A toy's head and both its arms must click every 30° and stay put, and each of these joints needs one spring acting on a 16 mm nylon wheel with twelve V-notches, whose flanks stand 42° to the radius and would meet 7 mm from the axis, and at least 4.4 mm of axial height. The joint should hold 0.02 N m and turn by hand below 0.1 N m, although its plain bearing has 0.15 mm of radial play; measured from the wheel's axis, the spring can be held at a ledge 15.5 mm to one side, where a cover closes over a space 3 mm deep and 22 mm wide. It works dry, indoors, for the toy's life, and 300,000 are needed a year.

Bearing play is the trap here: a single leaf would push the wheel away and lose preload. So the spring is a U whose two leaves press from opposite sides, and their forces cancel at the bearing.

Acetal springs well and slides on nylon. Each leaf is 1.6 mm thick, 4 mm wide and 15.5 mm long to the nose, which gives 3.0 N/mm on a rigid root. The yoke bows too and adds half as much give, which leaves 2.0 N/mm. A preload of 1.1 mm makes 2.2 N per nose, so the new joint holds 2 × 2.2 × 8.2/tan 42° = 40 N mm, or 0.04 N m, without friction, and peaks near 0.08 with it, still below 0.1.

That doesn't last: under a standing load acetal loses about half its force over the years, and the hold falls to about 0.02 N m, which is what is needed. A preload of 0.55 mm would give that only when new, and fall to about 0.01 N m, half of what is needed. The larger preload sets each leaf 0.55 mm nearer to the axis and makes the yoke 1.1 mm narrower, 18.2 mm in all. The designer of the shell that holds the springs is asked for seats 18.3 mm wide to suit.

The nose has a radius of 0.8 mm and flanks of 35°, steeper than the notch's 42°, so only its round touches. It lifts about 0.6 mm to pass a tooth, which with the preload makes a travel of 1.7 mm. The leaf takes two thirds of the travel and the yoke the rest, so the leaf then sees 2/3 × 3 × 2,700 × 1.6 × 1.7/(2 × 15.5²) = 31 MPa, about half of acetal's yield.

The 2.4 mm yoke is thicker than the leaves, so they do most of the bending. The constant section is moulded in one simple pull, gated in the middle of the yoke.

The model, in CadQuery:

```python
"""Click spring. Two leaves that press on the wheel from opposite sides, so that its bearing takes no load; origin on the wheel's axis."""

import math
import cadquery as cq

BALL_Y = -15.5
WHEEL_D = 16
NOTCH_DEPTH = 1
NOTCH_FLANK = 42
LEAF_THICK, LEAF_WIDTH, LEAF_TIP, LEAF_PRELOAD, YOKE_THICK = 1.6, 4, 2.4, 1.1, 2.4  # a click spring is two leaves on a yoke; about half the preload's force relaxes away
PAWL_HEIGHT, PAWL_R, PAWL_FLANK = 1.2, 0.8, 35  # the nose at the end of a leaf
PAWL_AT = WHEEL_D / 2 - NOTCH_DEPTH + PAWL_R / math.sin(math.radians(NOTCH_FLANK))  # its centre, seated in a notch
LEAF_AT = PAWL_AT - PAWL_R + PAWL_HEIGHT + LEAF_THICK / 2 - LEAF_PRELOAD


def slope(degrees):
    return math.tan(math.radians(degrees))


inner, outer, blunt = LEAF_AT - LEAF_THICK / 2, LEAF_AT + LEAF_THICK / 2, PAWL_R / math.sin(math.radians(PAWL_FLANK)) - PAWL_R
depth = PAWL_HEIGHT + blunt  # of the nose, up to its sharp apex

# corners (x, y, radius) of the right half; radius 0 stays sharp
half = [
    (inner, -BALL_Y, 0.8),
    (inner, depth * slope(PAWL_FLANK), 0),
    (inner - depth, 0, PAWL_R),
    (inner, -depth * slope(PAWL_FLANK), 0),
    (inner, -LEAF_TIP, 0.6),
    (outer, -LEAF_TIP, 0.6),
    (outer, YOKE_THICK - BALL_Y, 1),
]
corners = half + [(-x, y, radius) for x, y, radius in reversed(half)]

spring = (
    cq.Workplane("XY", origin=(0, 0, -LEAF_WIDTH / 2))
    .polyline([(x, y) for x, y, _ in corners])
    .close()
    .extrude(LEAF_WIDTH)
)
for x, y, radius in corners:
    if radius:
        spring = spring.edges("|Z").edges(cq.selectors.NearestToPointSelector((x, y, 0))).fillet(radius)

result = spring
```
